- Carries one corner of a toy kitchen's door on a 4 mm pin, and stops the door at 90 degrees.
- One shape must serve top and bottom corners, left- and right-hung: six per kitchen, 60,000 a year.
- Fixes to the face of a 9 mm MDF upright; screws may enter by 7 mm.
- Pivot axis: 8 mm from that face, 6 mm behind the upright's front edge.
- A steel clip on the door turns on the pin. Its 1.5 mm web lies on this part, and the door's end must be 3.5 mm from the sill.
- The clip's outer flange starts at the pivot axis and lies 6 mm from it. With the door open, it must land flat on this part.
- Room along the upright: 60 mm back, 25 mm high.
- Load: 90 N on a handle 116.5 mm from the axis, door against its stop, shared by two brackets.
- Dry room.

The clip leaves 2 mm under the door and 2 mm beside the upright, so the part is an angle of 2 mm steel. DC01 bends to the 1 mm inside radius, and at 60,000 a year a progressive die pays. Nickel plating keeps it clean.

The foot, 14 mm wide, holds a self-clinching pin. The leg lies on the upright, and its front end is the stop. Only 6 mm of leg lies ahead of the axis, so the load is high: 90 x 116.5 / 2 = 5,240 N mm, over 6 mm, is about 870 N. This pries the bracket off the upright. The leg is therefore 54 mm long and 20 mm high, with its screws 29 mm apart. The rear screw sees an estimated 140 N against about 190 N that it holds in MDF, still to be tested.

Two pin holes and four screw holes are mirrored about the middle. Each bracket uses one pin hole and two screw holes, so either hand works.

The part in FreeCAD (millimetres):

```python
"""Hinge bracket. An angle screwed to the upright; the low end of its leg stops the open door. Pin and screw holes are mirrored, so it serves both hands.

Zero is the middle of the bracket's length, 27 mm behind the upright's front edge, in line with the pins and at the underside of the foot.
x runs along the upright, whose face is at y = 8."""

import FreeCAD as App
import Part
from FreeCAD import Vector

T = 9
EASE = 1.5
DEPTH = 308
DOOR_SET = 1.5
CLIP_T = 1.5
BRACKET_L, BRACKET_W, BRACKET_H, BRACKET_T = 54, 14, 20, 2
BRACKET_TOP, STOP_H = 42, 10
BRACKET_SCREW_Y, BRACKET_SCREW_Z = (-9, 20), 9  # front and rear screw, from the bracket's middle and from its foot
PIN_D = 4
CLEAR3 = 3.4
FRONT = -DEPTH / 2
BRACKET_R = BRACKET_T / 2
PIVOT_OUT = T / 2 + CLIP_T + BRACKET_T  # from the upright: the clip lies flat on the bracket when the door is square open
PIVOT_Y = FRONT + DOOR_SET + T / 2
BRACKET_Y = FRONT + BRACKET_L / 2
PAIR = (-1, 1)
BRACKET_PINS, BRACKET_HOLES = [i * (BRACKET_Y - PIVOT_Y) for i in PAIR], [i * y for y in BRACKET_SCREW_Y for i in PAIR]


def prism(points, direction):
    return Part.Face(Part.makePolygon(points + points[:1])).extrude(direction)


def edges_at(shape, *middles):
    return [e for e in shape.Edges if any(e.CenterOfMass.isEqual(m, 1e-4) for m in middles)]


half = [(BRACKET_L / 2, -BRACKET_H), (BRACKET_L / 2, STOP_H), (BRACKET_TOP / 2, BRACKET_H)]
angle = prism(
    [
        Vector(-BRACKET_L / 2, y, z)
        for y, z in [
            (PIVOT_OUT - BRACKET_W, 0),
            (PIVOT_OUT, 0),
            (PIVOT_OUT, BRACKET_H),
            (PIVOT_OUT - BRACKET_T, BRACKET_H),
            (PIVOT_OUT - BRACKET_T, BRACKET_T),
            (PIVOT_OUT - BRACKET_W, BRACKET_T),
        ]
    ],
    Vector(BRACKET_L, 0, 0),
)
angle = angle.makeFillet(BRACKET_R, edges_at(angle, Vector(0, PIVOT_OUT - BRACKET_T, BRACKET_T)))
angle = angle.makeFillet(BRACKET_R + BRACKET_T, edges_at(angle, Vector(0, PIVOT_OUT, 0)))

outline = half + [(-x, z) for x, z in reversed(half)]
leg = prism([Vector(x, -BRACKET_W, z) for x, z in outline], Vector(0, 2 * BRACKET_W, 0))
leg = leg.makeFillet(EASE, edges_at(leg, *[Vector(x, 0, z) for x, z in outline]))

bracket = angle.common(leg)
foot_corners = [Vector(i * BRACKET_L / 2, PIVOT_OUT - BRACKET_W, BRACKET_T / 2) for i in PAIR]
bracket = bracket.makeFillet(EASE, edges_at(bracket, *foot_corners))

pins = [Part.makeCylinder(PIN_D / 2, 3 * BRACKET_T, Vector(x, 0, -BRACKET_T)) for x in BRACKET_PINS]
screws = [
    Part.makeCylinder(CLEAR3 / 2, BRACKET_W, Vector(x, 0, BRACKET_SCREW_Z), Vector(0, 1, 0))
    for x in BRACKET_HOLES
]
for hole in pins + screws:
    bracket = bracket.cut(hole)

result = bracket
Part.show(result)
```
